The hand end of a steel switch lever needs a grip for a bare or gloved hand, pulled or pushed with up to 294 N across the lever's width. Distances count from the lever's pivot. The steel tang is 6.1 mm thick, 25 mm wide at 85 mm, and narrows to 23.5 mm at its end, 150 mm out. At 91 mm a small raised pad on each face makes it 7.25 mm thick. A pin 4 mm in diameter and 16 mm long crosses the tang at 140 mm. Grooves raise the middle third of the pin to about 4.25 mm, and it bites in the steel only. The grip may begin at 83 mm and reach to 200 mm. It is used indoors on a warm cabinet front. Output is 3,000 a year.

Bakelite stays hard on a warm panel and moulds in one shot with its socket. The grip runs from 85 to 180 mm and widens from 31 to about 41 mm, so the hand does not slip off the end. A raised collar near 101 mm stops it from sliding toward the panel.

The socket needs draft to release its core. It narrows from 7.4 mm thick at the mouth to 6.1 mm at the bottom, where it fits the tang. Near the mouth the tang's pads take up the difference, so the grip does not rock.

Both faces are recessed, which avoids a thick lump beyond the tang and leaves a 3 mm web there. Around the 4.4 mm pin hole a boss stays 16 mm thick, equal to the pin's length, so the pin ends flush. On its way to the tang, the pin's 4.25 mm middle must pass through one side of the grip. A 4.1 mm hole, snug on the pin's plain ends, would be 0.15 mm too small for it, and the bakelite could crack; 4.4 mm leaves 0.15 mm to spare. The grip can then shift up to 0.2 mm either way along the lever, but the socket, which has less play across the tang, still takes the hand's force.

CAD program (CadQuery, mm):

```python
"""Grip."""

from math import hypot, radians, tan
import cadquery as cq

SNUG = 0.1
DRAFT = 0.6
LEVER_W = 25
LEVER_T = 3.04
LEVER_END = 150
LEVER_END_W = 23.5
GRIP_FROM, GRIP_COLLAR, GRIP_STEP, GRIP_END, GRIP_PIN = 85, 100, 155, 180, 140
GRIP_W, GRIP_END_W, GRIP_T, GRIP_NECK_T, GRIP_WALL, GRIP_DRAFT = 31, 42, 18, 13.5, 3, 3
GRIP_PIN_HOLE = 4.4  # the pin's grooved middle, 4.25, passes through to the tang


def outline(inset=0, start=GRIP_COLLAR):
    slope = (GRIP_END_W - GRIP_W) / 2 / (GRIP_END - GRIP_COLLAR)
    end = GRIP_END - inset
    y_start, y_end = (
        GRIP_W / 2 + slope * (x - GRIP_COLLAR) - inset * hypot(1, slope) for x in (start, end)
    )
    return (
        cq.Sketch()
        .polygon([(start, -y_start), (end, -y_end), (end, y_end), (start, y_start), (start, -y_start)])
        .vertices(">X")
        .fillet(15 - inset)
    )


def grip_socket():
    return (
        cq.Workplane("YZ", origin=(GRIP_FROM, 0, 0))
        .rect(LEVER_W + SNUG, 2 * LEVER_T + 2 * (LEVER_END - GRIP_FROM) * tan(radians(DRAFT)))
        .workplane(offset=LEVER_END + 1 - GRIP_FROM)
        .rect(LEVER_END_W + SNUG, 2 * LEVER_T)
        .loft(ruled=True)
    )


body = (
    cq.Workplane("XY")
    .placeSketch(outline())
    .extrude(GRIP_T / 2, taper=GRIP_DRAFT)
    .faces(">Z")
    .edges()
    .fillet(1.5)
)

# bead along the parting line
bead = cq.Workplane("XY").placeSketch(outline(-0.6)).extrude(1, taper=20)
body = body.union(bead)

# recess in two depths
spread = GRIP_T / 2 * tan(radians(GRIP_DRAFT))
for start, floor in ((GRIP_COLLAR + 7, LEVER_T + GRIP_WALL), (GRIP_STEP, GRIP_WALL / 2)):
    inset = GRIP_WALL + (GRIP_T / 2 - floor) / 5
    recess = (
        cq.Workplane("XY", origin=(0, 0, floor))
        .placeSketch(
            outline(inset, start),
            outline(inset - spread, start - spread).moved(cq.Location(cq.Vector(0, 0, GRIP_T / 2))),
        )
        .loft(ruled=True)
    )
    body = body.cut(recess)

boss = (
    cq.Workplane("XY", origin=(GRIP_PIN - 7, 0, 0))
    .slot2D(25, 10)
    .extrude(GRIP_T / 2 - 1, taper=GRIP_DRAFT)
)

neck = (
    cq.Workplane("YZ", origin=(GRIP_FROM, 0, GRIP_NECK_T / 4))
    .placeSketch(
        cq.Sketch().trapezoid(GRIP_W, GRIP_NECK_T / 2, 90 - GRIP_DRAFT).vertices(">Y").fillet(2)
    )
    .extrude(GRIP_COLLAR - GRIP_FROM)
)

collar = (
    cq.Workplane("XY", origin=(GRIP_COLLAR + 1, 0, 0))
    .placeSketch(cq.Sketch().rect(4, GRIP_W + 6).vertices().fillet(1.5))
    .extrude(GRIP_T / 2 + 1.5, taper=GRIP_DRAFT)
)

pin_hole = (
    cq.Workplane("XY", origin=(GRIP_PIN, 0, 0))
    .circle(GRIP_PIN_HOLE / 2)
    .extrude(GRIP_T, both=True)
)

result = (
    body.union(boss)
    .union(neck)
    .union(collar)
    .mirror("XY", union=True)
    .cut(grip_socket())
    .cut(pin_hole)
)
```
